Four of these a year form the inner halves of the wheel legs on an indoor tracked robot; each is set at an angle in 5° steps, and two enclose greased gears. From the pivot, with depth outward from the chassis wall, it turns in a 38.6 mm hole through 3 mm of wall, is indexed behind it by a reversible 2.5 mm plate with teeth 10° apart between radii 15.8 and 17.3, and is clamped by a ring behind that, on M3 screws of 400 N at (-4.2, ±12.4). It holds a motor (in two of the four; 24.2 mm, flats 18.3 apart, boss 8 × 2), whose retaining cup is screwed on 11 mm inside the wall's outer face, 2 mm gear pins at (13.6, 6.3) and (24.7, -5.1) and a 4 × 8 × 4 bush at (42, 0); the outer half joins 8 mm out, and the wheel pulls with 45 N, 36.5 mm out.

Shell, spigot, teeth and bearing seats in one piece suit powder printing in PA12, which needs no tool or draft. The motor, bush and pin seats are sized afterwards in one jig, so that the gear centres hold.

The shell is 86 × 44 mm with 2 mm walls. Its spigot steps down inward:

- 38 mm diameter for 2.4 mm, to centre the leg in the wall.
- 36 teeth for the next 2.5 mm.
- Two pillars out to 11 mm, which guide the clamp ring and take the cup's screws.

The first two steps end 0.6 mm short of wall and plate, so the clamp screws squeeze those and not the spigot. Posts round the screws carry their load through the shell.

The motor's flats sit in a matching pocket, which stops it turning. Pin seats are 1.95 mm and the bush seat 7.9 mm, both for a press fit; a 5 mm hole behind the bush lets it be driven out. A lip 1.5 mm high at the seam keeps the grease in.

CAD program (CadQuery, mm):

```python
"""Leg case."""

import math
import cadquery as cq

LEAD_IN = 0.4  # chamfer at bores, spigots and shaft ends
PLAY = 0.3  # a side, at faces that stay as printed
LEG = 42
LEG_R = 22
LEG_SPLIT = 8
LEG_WALL = 2
LIP_T, LIP_H = 0.8, 1.5
NOSE_D = 13
SPIGOT_D, SPIGOT_L, PILLAR_W = 38, 11, 5.6  # it ends in two pillars for the motor cup
INDEX_TEETH, INDEX_ROOT, INDEX_TIP = 36, 15.5, 17  # toothed neck that sets the leg's angle
INDEX_STEP = 360 / INDEX_TEETH
INDEX_LAND = 0.7  # half a tooth's land, in degrees
SMALL_PILOT, SMALL_CLEAR, SMALL_HEAD = 1.8, 2.6, 4.6  # holes for 2.2 tapping screws
LEG_SCREWS = [(12, -18), (27.5, 18), (55.2, 13.2), (55.2, -13.2)]
PILLAR_X = 2.6
CUP_SCREWS = [(PILLAR_X, 13.2), (PILLAR_X, -13.2)]
LOCK_T = 2.5
CLAMP_SCREWS = [(-4.2, 12.4), (-4.2, -12.4)]  # they draw the clamp ring toward the leg
CLAMP_GAP = 0.6
CLAMP_SEAT_D = 7.6
MODULE = 0.5
PINION_TEETH, FIRST_TEETH, SECOND_TEETH, OUTPUT_TEETH = 12, 48, 52, 60
FIRST_Z = 2.7
SECOND_Z = 6.4
PIN_SEAT = 1.95
FIRST_PIN_Z, SECOND_PIN_Z, PIN_BOSS_D, END_PLAY = -0.5, 3.2, 5.2, 0.3
FIRST_ANGLE = 25  # the first gear's pin, seen from the motor


def centres(teeth):
    return MODULE * (PINION_TEETH + teeth) / 2


def polar(r, degrees, about=(0, 0)):
    return about[0] + r * math.cos(math.radians(degrees)), about[1] + r * math.sin(math.radians(degrees))


def bearing(a, b):
    return math.degrees(math.atan2(b[1] - a[1], b[0] - a[0]))


def apex(a, ra, b, rb):
    """The point ra from a and rb from b, on the right of the way from a to b."""
    d = math.dist(a, b)
    return polar(ra, bearing(a, b) - math.degrees(math.acos((ra**2 + d**2 - rb**2) / (2 * ra * d))), a)


AXLE_AT = (LEG, 0)
FIRST_AT = polar(centres(FIRST_TEETH), FIRST_ANGLE)
SECOND_AT = apex(FIRST_AT, centres(SECOND_TEETH), AXLE_AT, centres(OUTPUT_TEETH))
BORE = 4
BUSH_SEAT = 7.9
INNER_BUSH_Z = 1
INNER_BUSH_L = 4
MOTOR_D = 24.2
MOTOR_FLATS = 18.3
MOTOR_SEAT = 8.1
TUB_SIDE = 3
M3_CLEAR = 3.4


def level(z):
    return cq.Workplane("XY", origin=(0, 0, z))


def post(points, d, z0, z1):
    """Round bosses, or the tools for holes, from z0 to z1."""
    return level(z0).pushPoints(points).circle(d / 2).extrude(z1 - z0)


def mouth(point, d, z, way, size=LEAD_IN):
    """The lead-in of a hole that opens at height z toward +z (way 1) or -z (way -1)."""
    cone = cq.Solid.makeCone(d / 2 + size, d / 2 - 0.1, size + 0.1, cq.Vector(*point, z), cq.Vector(0, 0, -way))
    return cq.Workplane(obj=cone)


def leg_outline(r, z):
    return level(z).center(LEG / 2, 0).slot2D(LEG + 2 * r, 2 * r)


def lip(outer, inner, gap):
    """A band along the leg's seam, left out round each screw."""
    return (
        leg_outline(outer, LEG_SPLIT).extrude(LIP_H)
        .cut(leg_outline(inner, LEG_SPLIT).extrude(LIP_H))
        .cut(post(LEG_SCREWS, 2 * gap, LEG_SPLIT, LEG_SPLIT + LIP_H))
    )


def can(more, z0, z1):
    """The motor's can with its two flats, larger all round by more."""
    flats = level(z0).rect(2 * MOTOR_D, MOTOR_FLATS + 2 * more).extrude(z1 - z0)
    return post([(0, 0)], MOTOR_D + 2 * more, z0, z1).intersect(flats)


def pillars(z0, z1):
    """The spigot's two pillars and what lies between them."""
    band = level(z0).center(PILLAR_X, 0).rect(PILLAR_W, SPIGOT_D).extrude(z1 - z0)
    return post([(0, 0)], 2 * INDEX_ROOT, z0, z1).intersect(band)


def index_tooth(angle, foot, top):
    return [
        polar(foot, angle - INDEX_STEP / 2 + INDEX_LAND),
        polar(top, angle - INDEX_LAND),
        polar(top, angle + INDEX_LAND),
        polar(foot, angle + INDEX_STEP / 2 - INDEX_LAND),
    ]


pilot, neck = TUB_SIDE - CLAMP_GAP, TUB_SIDE + LOCK_T - CLAMP_GAP
teeth = [p for k in range(INDEX_TEETH) for p in index_tooth((k + 0.25) * INDEX_STEP, INDEX_ROOT, INDEX_TIP)]

case = (
    leg_outline(LEG_R, 0).extrude(LEG_SPLIT)
    .faces("<Z").edges().chamfer(LEAD_IN)
    .cut(leg_outline(LEG_R - LEG_WALL, LEG_WALL).extrude(LEG_SPLIT))
    .union(post(LEG_SCREWS, 6.4, LEG_WALL, LEG_SPLIT))
    .union(lip(LEG_R - LEG_WALL + LIP_T, LEG_R - LEG_WALL, 4.2))
    .union(post(CLAMP_SCREWS, CLAMP_SEAT_D, LEG_WALL, LEG_SPLIT))
    .union(post([(0, 0)], SPIGOT_D, -pilot, 0))  # centres the leg in the tub's wall
    .faces("<Z").edges().chamfer(LEAD_IN)
)
case = (
    case
    .union(level(-neck).polyline(teeth).close().extrude(neck - pilot))
    .union(pillars(-SPIGOT_L, -neck))
    .cut(can(PLAY, -SPIGOT_L, 0))
    .cut(post([(0, 0)], MOTOR_SEAT, 0, LEG_WALL))
    .cut(mouth((0, 0), MOTOR_SEAT, 0, -1))
    .cut(post(CUP_SCREWS, SMALL_PILOT, -SPIGOT_L, 0))
    .cut(post(CLAMP_SCREWS, M3_CLEAR, -SPIGOT_L, LEG_SPLIT))
)
case = (
    case
    .union(post([FIRST_AT], PIN_BOSS_D, LEG_WALL, FIRST_Z - END_PLAY))
    .union(post([SECOND_AT], PIN_BOSS_D, LEG_WALL, SECOND_Z - END_PLAY))
    .cut(post([FIRST_AT], PIN_SEAT, FIRST_PIN_Z, LEG_SPLIT))
    .cut(post([SECOND_AT], PIN_SEAT, SECOND_PIN_Z, LEG_SPLIT))
    .union(post([AXLE_AT], NOSE_D, LEG_WALL, INNER_BUSH_Z + INNER_BUSH_L))
    .cut(post([AXLE_AT], BUSH_SEAT, INNER_BUSH_Z, LEG_SPLIT))
    .cut(mouth(AXLE_AT, BUSH_SEAT, INNER_BUSH_Z + INNER_BUSH_L, 1))
    .cut(post([AXLE_AT], BORE + 1, 0, INNER_BUSH_Z))  # to drive the bush out
    .cut(post(LEG_SCREWS, SMALL_CLEAR, 0, LEG_SPLIT))
    .cut(post(LEG_SCREWS, SMALL_HEAD, 0, LEG_WALL))
)

result = case
```
